Three of these per motor take the winding's current to a control board that must pull off without soldering: 5,400 a year, up to 10 A crest each.

Take the rear face of the winding's ring board as z = 0. That board is 0.8 mm thick, and the pin is soldered into a 1.2 mm hole in it. Wire ends stand 0.3 mm above the same face. A 0.2 mm insulating film must lie clear above them, held up by the pins, under an aluminium wall that begins at z 1.0 and ends at z 2.3. The pin passes the wall in a sleeve of 1.05 mm bore.

The control board's underside is at z 4.4. Its sockets take 1.0 mm pins; their funnels are 1.8 mm wide and their spring fingers end at z 6.0. The sockets are open at the back.

The pin is a conductor, a spacer and a plug in one, all round about one axis, so it is turned. Brass C360 cuts cleanly at this size, and gilding over nickel keeps the contact good through repeated board changes.

The shank is 1 mm thick, as the socket asks. At 10 A crest, 7.1 A rms, it carries 9 A/mm².

A collar, 2 mm wide and 0.6 mm high, stands on the ring board and sets the pin's height. It lifts the film 0.3 mm over the wire ends and still leaves 0.2 mm between film and wall.

The pin is 7.8 mm long from its seat, of which the last 0.6 mm tapers to 0.4 mm to find the funnel. Full diameter thus runs 1.2 mm past the fingers, a reserve for tolerances. The 1.4 mm tail shows 0.6 mm below the ring board for the solder.

The part in CadQuery (millimetres):

```python
"""Phase pin."""

import cadquery as cq

PIN_D, PIN_TAIL, PIN_L, PIN_COLLAR, PIN_POINT = 1, 1.4, 7.8, (2, 0.6), (0.4, 0.6)  # from the collar's seat; diameter and length of collar and point


def pin_profile():
    """A phase pin's outside from its point to its tail, as (radius, z); the collar stands on the link ring at z = 0."""
    shank, collar = PIN_D / 2, PIN_COLLAR[0] / 2
    return [
        (PIN_POINT[0] / 2, PIN_L), (shank, PIN_L - PIN_POINT[1]), (shank, PIN_COLLAR[1]), (collar, PIN_COLLAR[1]),
        (collar, 0), (shank, 0), (shank, -PIN_TAIL),
    ]


pin = (
    cq.Workplane("XZ")
    .polyline([(0, PIN_L), *pin_profile(), (0, -PIN_TAIL)])
    .close()
    .revolve(360, (0, 0), (0, 1))
)

result = pin
```
